Rubber lips seal the front and rear of a robot's suction nozzle, and each needs a part that presses it evenly against the nozzle's wall. The wall is 440 mm long and flat from 22 to 44 mm above the floor, between two end plates that stand out past it; four M4 threads sit 33 mm above the floor, 65 and 195 mm to either side of the middle. The lip is 1.5 or 3 mm thick, 439 mm long and ends 44 mm above the floor. Below 22 mm it must stay free to bend. Grit, damp lint and the edges of floor steps brush past, and the lips are changed by hand. The yearly need is 200.

Screw heads alone would pinch the rubber at four spots and let it gape between them, so a flat bar spreads the clamping. It is laser cut from 2 mm stainless 304 and stays bare, as grit would scour a coating.

At 2 mm it is eight times as stiff as a 1 mm strip over the 130 mm between screws. It is 16 mm high and centred on the screws, so it covers 25 to 41 mm above the floor. That leaves the rubber free from 3 mm above the wall's lower edge.

The length is 436 mm, 2 mm short of the wall at each end. Holes are 4.5 mm for M4. Corners have a 3 mm radius and both rims of the outline are broken by 0.3 mm, for the rubber and for fingers. It is symmetrical, so it fits front or rear, either way round.

The model, in CadQuery:

```python
"""Lip strip, drawn flat: x runs along the nozzle from its middle, y up from the floor, z out from the lip."""

import cadquery as cq

EDGE_BREAK = 0.3
CLEAR = {3: 3.4, 4: 4.5, 5: 5.5, 6: 6.6, 8: 9}  # ISO 273, medium
NOZZLE_L = 440
NOZZLE_T = 2
STRIP_H, LIP_SCREW_Z, LIP_SCREW_YS = 16, 33, (-195, -65, 65, 195)

strip = (
    cq.Workplane("XY", origin=(0, LIP_SCREW_Z, 0))
    .box(NOZZLE_L - 4, STRIP_H, NOZZLE_T, centered=(True, True, False))
    .edges("|Z")
    .fillet(3)
    .faces("|Z")
    .edges()
    .chamfer(EDGE_BREAK)
    .faces(">Z")
    .workplane()
    .pushPoints([(y, 0) for y in LIP_SCREW_YS])
    .hole(CLEAR[4])
)

result = strip
```
